Four grippers wait in a stand until a robot arm fetches one. Design the part from which they hang; 60 a year.

Datum: the middle of the post, x along the row, y to the rear.
- Post: 80 x 40 mm, with M8 threads in its top at x = ±20.
- Tools: axes at x = ±75 and ±225, y = -60. Each has a 30 mm neck under a 48 mm round plate, which rests on this part. It arrives from the front, 10 mm high, and is then lowered.
- Two 4 mm pins per tool, pressed in at 19.75 mm to either side of its axis, locate it.
- A switch, 10 x 27 x 6 mm, lies on top behind each tool with its face at y = -35. It has screw holes for M3, 12 and 21 mm behind that face, and must not sense this part.
- Load: 0.5 kg per tool, and 50 N down when the arm couples.

The tools come in from the front, so each place is an open fork in one flat plate. I take 10 mm 6061, cut by laser, with holes reamed and tapped afterwards.

A fork is 31 mm wide, half a millimetre clear of the neck on each side, and widens to 39 mm at its mouth to lead the tool in. The tool's plate still rests on 8.5 mm at each side. The pins' holes are reamed to 3.98 mm for a press fit.

Each fork runs back to y = -35, level with the switch's face. If it stopped at the neck, aluminium would lie in front of the switch and look like a tool. Two M3 threads behind it hold the switch.

The row is 560 mm long on one post. With 50 N at an outer tool, the 95 mm of plate behind the forks bends by about 0.2 mm. Two countersunk M8 screws hold it to the post.

The part in CadQuery (millimetres):

```python
"""Tool stand top."""

import cadquery as cq

CLEARANCE = 9  # M8
SUNK_HEAD = 2.24  # ISO 10642: head over thread diameter
CHANGER_D = 48
HALF = 20
RACK_TOP_T = 10
TOOL_X = (-225, -75, 75, 225)
TOOL_Y = -60
FORK = 31
STAND_PIN_R, STAND_PIN_D = 19.75, 4  # two at each fork locate the parked tool
TOOL_SENSOR_GAP, TOOL_SENSOR_SCREWS = 1, (12, 21)  # one behind each fork tells that its tool is there; the fork is open as far as its face
TOOL_SENSOR_Y = TOOL_Y + CHANGER_D / 2 + TOOL_SENSOR_GAP

STAND_TOP = [(280, 60), (-280, 60), (-280, -90)]
for x in TOOL_X:
    STAND_TOP += [
        (x - FORK / 2 - 4, -90),
        (x - FORK / 2, -82),
        (x - FORK / 2, TOOL_SENSOR_Y),
        (x + FORK / 2, TOOL_SENSOR_Y),
        (x + FORK / 2, -82),
        (x + FORK / 2 + 4, -90),
    ]
STAND_TOP.append((280, -90))

posts = [(-HALF, 0), (HALF, 0)]
pins = [(x + s * STAND_PIN_R, TOOL_Y) for x in TOOL_X for s in (-1, 1)]
sensor_screws = [(x, TOOL_SENSOR_Y + y) for x in TOOL_X for y in TOOL_SENSOR_SCREWS]

result = (
    cq.Workplane("XY")
    .polyline(STAND_TOP)
    .close()
    .extrude(RACK_TOP_T)
    .edges("|Z")
    .fillet(3)
    .faces(">Z")
    .workplane(origin=(0, 0, 0))
    .tag("top")
    .pushPoints(posts)
    .cskHole(CLEARANCE, SUNK_HEAD * 8, 90)
    .workplaneFromTagged("top")
    .pushPoints(pins)
    .hole(STAND_PIN_D - 0.02)
    .workplaneFromTagged("top")
    .pushPoints(sensor_screws)
    .hole(3)  # M3 threads
)
```
